This part holds the gearmotor that drives a guide robot's right wheel through a toothed belt.

Datum: deck surface, motor face and motor axis. The axis lies 51.3 mm above the deck, and the wheel axle about 123 mm behind it.
- Motor, inboard of its face: 70 mm square and 50 deep, then a 64 mm can. Four M5 on a 52 mm square; 28 mm boss.
- The belt pulley begins 7 mm outboard of the face. The belt pulls backward with up to 630 N, 30 mm outboard and, in forward drive, 16 mm above the axis.
- Threaded M6 points under the deck: 24 and 58 mm inboard at 46 mm ahead of the axis, and 58 mm inboard at 46 mm behind it.
- Axle bearing feet start 59 mm behind the axis, with a gap between them from 37 to 104 mm inboard.
- The motor must move 10 mm toward the axle to fit the belt, and 3 mm away to tighten it. Screws are reached only from above.
- Two a year.

The belt pulls along the motor's face, so an upright wall in that plane takes the force edge-on. I bend wall and foot from one 4 mm steel blank. A welded bracket would add a jig and distortion for nothing.

The wall is 84 mm wide and 89 mm high, with a 28.5 mm hole for the boss. Its 4 mm leave 3 mm to the pulley.

The foot runs inboard under the motor. Its three slots lie 46 mm before and behind the axis, outside the 70 mm gearbox, so a key reaches the screws from above. Each slot lets the bracket go 10 mm toward the axle and 3 mm away. The rear tab is 28 mm wide and slides into the gap between the bearing feet, with 7 mm to the nearer one.

Belt pull on the upper run, 67 mm above the deck, tips the bracket with 630 × 67 = 42 N m. Over the 92 mm between front and rear screws that is about 460 N, little for M6. Acting 30 mm outboard, the pull also twists the wall with 630 × 30 = 19 N m. In a section of 84 by 4 mm that is about 42 N/mm² of shear, and mild steel yields near 135. The steel is deburred and zinc-plated.

CAD program (CadQuery, mm):

```python
"""Right motor bracket. Drawn with x outward from the motor's face, then mirrored, so in the finished part x runs inboard; y runs back toward the axle, z up from the deck. The foot lies under the motor, and its screws are driven from above."""

import cadquery as cq

WHEEL_D = 200
AXLE_Z = WHEEL_D / 2
PILLOW_H = 33.3
FLOOR_Z = AXLE_Z - PILLOW_H  # top of the deck
BRACKET_T = 4
BRACKET_W = 84
BELT_SLACK = 10
BELT_TAKE_UP = 3
BRACKET_BOLTS, BRACKET_EDGE = [(-24, -46), (-58, -46), (-58, 46)], 14  # from the middle of the motor's face: beside the motor, clear of the belt
MOTOR_Z = 118
WHEEL_MOTOR_PITCH, WHEEL_MOTOR_THREAD, WHEEL_MOTOR_SHAFT = 52, 5, 12
CLEAR = {3: 3.4, 3.5: 4, 4: 4.5, 5: 5.5, 6: 6.6, 8: 9, 10: 11, 14: 15}


def square(pitch, at=(0, 0)):
    return [(at[0] + a * pitch / 2, at[1] + b * pitch / 2) for a in (-1, 1) for b in (-1, 1)]


def tension_slots(points, d, depth):
    """They let a motor come toward the large pulley while the belt goes on, and take the belt up."""
    shift = (BELT_TAKE_UP - BELT_SLACK) / 2
    return (
        cq.Workplane("XY")
        .pushPoints([(x, y + shift) for x, y in points])
        .slot2D(BELT_SLACK + BELT_TAKE_UP + d, d, 90)
        .extrude(depth)
    )


(outer, front), _, (inner, rear) = BRACKET_BOLTS
end = inner - BRACKET_EDGE
top = MOTOR_Z - FLOOR_Z + 38

# sheet bent with an inside radius of one thickness
bracket = (
    cq.Workplane("XZ")
    .polyline([(BRACKET_T, 0), (BRACKET_T, top), (0, top), (0, BRACKET_T), (end, BRACKET_T), (end, 0)])
    .close()
    .extrude(BRACKET_W / 2, both=True)
    .edges(cq.selectors.NearestToPointSelector((0, 0, BRACKET_T)))
    .fillet(BRACKET_T)
    .edges(cq.selectors.NearestToPointSelector((BRACKET_T, 0, 0)))
    .fillet(2 * BRACKET_T)
)

front_length = BELT_SLACK + 10 - front
front_foot = (
    cq.Workplane("XY", origin=(end, -front_length, 0))
    .box(outer - inner + 2 * BRACKET_EDGE, front_length, BRACKET_T, centered=False)
    .edges("|Z")
    .fillet(5)
)
rear_foot = (  # slides in between the pillow blocks
    cq.Workplane("XY", origin=(end, 0, 0))
    .box(2 * BRACKET_EDGE, BELT_TAKE_UP + 10 + rear, BRACKET_T, centered=False)
    .edges("|Z")
    .fillet(5)
)

motor_holes = (
    cq.Workplane("YZ", origin=(0, 0, MOTOR_Z - FLOOR_Z))
    .circle(WHEEL_MOTOR_SHAFT / 2 + 8.25)
    .extrude(BRACKET_T)
    .pushPoints(square(WHEEL_MOTOR_PITCH))
    .circle(CLEAR[WHEEL_MOTOR_THREAD] / 2)
    .extrude(BRACKET_T)
)

result = (
    bracket.union(front_foot)
    .union(rear_foot)
    .cut(motor_holes)
    .cut(tension_slots(BRACKET_BOLTS, CLEAR[6], BRACKET_T))
    .mirror("YZ")
)
```
